A removable 30 mm shaft turns the mixer's rotor, whose core is a steel tube of 48.3 mm outside and 38.3 mm inside diameter. This bush fills the gap at the driven end, guides the shaft, and passes on up to 110 N m through an M10 bolt that crosses tube and shaft 50 mm inside the tube's end. A 20 mm spoke enters the tube 22 mm from that end and should find a seat 19 mm from the axis. The trough's end wall stands 10 mm beyond the tube, and the shaft is pushed in from that side. One per rotor, 300 a year.

The bush is welded to the tube, so it has to be weldable: mild steel S235, turned to 38 mm outside. That slips into the 38.3 mm tube and is also the spoke's seat. The bore is 30.3 mm; the 0.3 mm of play keeps the shaft sliding after the weld has pulled a little, and welding on a mandrel limits that pull. A 1 mm chamfer at the outer end leads the shaft in.

The length is 72 mm. Four millimetres stand out of the tube for the end weld, and the rest reaches 18 mm past the bolt's centre, so the bolt has solid metal all round it.

At the shaft's surface the bolt pushes with 110 / 0.030 = 3,670 N on each side. On the bush's 3.85 mm wall alone that is 95 MPa of bearing pressure, before the tube helps. The 10.5 mm cross hole is drilled through bush and tube together, so they line up.

The part in OpenSCAD (millimetres):

```openscad
// Drive bush. z runs inward from its outer end, 4 mm outside the tube's end;
// BUSH_Y and CROSS_Y are measured from the rotor's middle.

$fn = 96;

BUSH_D = 38;
BUSH_BORE = 30.3;
BUSH_Y = 294;
DRIVE_BUSH = 72;
BUSH_CHAMFER = 1;
CROSS_HOLE = 10.5;
CROSS_Y = -240;  // one M10 bolt drives the rotor, which fits one way round only

module bush(length) {
    rotate_extrude()
        polygon([
            [BUSH_BORE / 2 + BUSH_CHAMFER, 0],
            [BUSH_D / 2, 0],
            [BUSH_D / 2, length],
            [BUSH_BORE / 2, length],
            [BUSH_BORE / 2, BUSH_CHAMFER]
        ]);
}

module cross_hole() {
    translate([0, 0, BUSH_Y + CROSS_Y])
        rotate([0, 90, 0])
            cylinder(d = CROSS_HOLE, h = 2 * BUSH_D, center = true);
}

difference() {
    bush(DRIVE_BUSH);
    cross_hole();
}
```
